- Purpose: carry one end of a jaw's fixed pivot pin in a 6 mm steel cheek, and stop the pin from turning or sliding out.
- Datum: the cheek's outer face.
- Cheek: hole of 35.3 mm. On its inner side a bronze thrust flange, 43 mm across, runs with only 1 mm of total play, so nothing may project there.
- Pin: 25 mm, hardened, in line with a second collar on the opposite cheek. It has a pocket 8.2 mm wide and 4 mm deep, facing up, 11 mm outside the datum.
- Load: 21 kN across the pin.
- The pin must come out with a hand tool, after years in mud and rain.
- Quantity: 600 a year.

A 6 mm cheek alone is too short a seat for a 25 mm pin, so the collar lengthens it. I turn it from S355 bar, which welds readily to the cheek.

A 35 mm pilot centres it in the hole and ends flush inside, clear of the thrust flange. Outside it stands 20 mm high. The bore is then 26 mm long, of which the 1 mm chamfers at its ends leave 24 mm to bear: 21,000 / (25 × 24) = 35 MPa.

The height also suits the lock: an M8 cross thread sits 11 mm up, over the pocket, with 5 mm of steel beyond it. The 41 mm body gives that thread 8 mm of wall. A set screw reaches into the pocket and holds the pin both ways.

At the cheek the collar widens to a 49 mm foot, which spreads the load into the thin plate. The bore is left rough and finished in one pass with the opposite collar after welding, since weld heat moves both. The model shows it finished, at 25 mm; on the lathe it is bored to 23 mm only.

The model, in CadQuery:

```python
"""Pivot lock collar, its bore drawn as finished after welding. z = 0 is the cheek's outer face."""

import math

import cadquery as cq

LEAD = 1  # lead-in chamfer
M8 = (8, 1.25, 6.8)
PLATE = 6
MAIN_D = 25
FOOT, FOOT_LAND = 4, 1  # the fillet round each collar is turned on it as a foot
PIVOT_LOCK = (41, 20, 35, PLATE, MAIN_D)
LOCK_AT = 11


def half_section(points):
    """Half the section of a round piece, from (diameter, z) corners."""
    return cq.Workplane("XZ").polyline([(d / 2, z) for d, z in points]).close()


def radial(radius, z, angle=0):
    """A place on the side of a round piece, its z axis pointing outward and its x axis down the piece."""
    c, s = math.cos(math.radians(angle)), math.sin(math.radians(angle))
    return cq.Plane(origin=(radius * c, radius * s, z), xDir=(0, 0, -1), normal=(c, s, 0))


sizes = PIVOT_LOCK
locking = True

d, height, pilot, length, bore = sizes
part = (
    half_section([(bore, -length), (pilot, -length), (pilot, 0), (d + 2 * FOOT, 0), (d + 2 * FOOT, FOOT_LAND),
                  (d, FOOT_LAND + FOOT), (d, height), (bore, height)])
    .revolve(360, (0, 0, 0), (0, 1, 0))
    .faces("<Z or >Z").edges().chamfer(LEAD)
)
if locking:
    part = part.cut(cq.Workplane(radial(d / 2, LOCK_AT)).circle(M8[0] / 2).extrude(-d / 2))

result = part
```
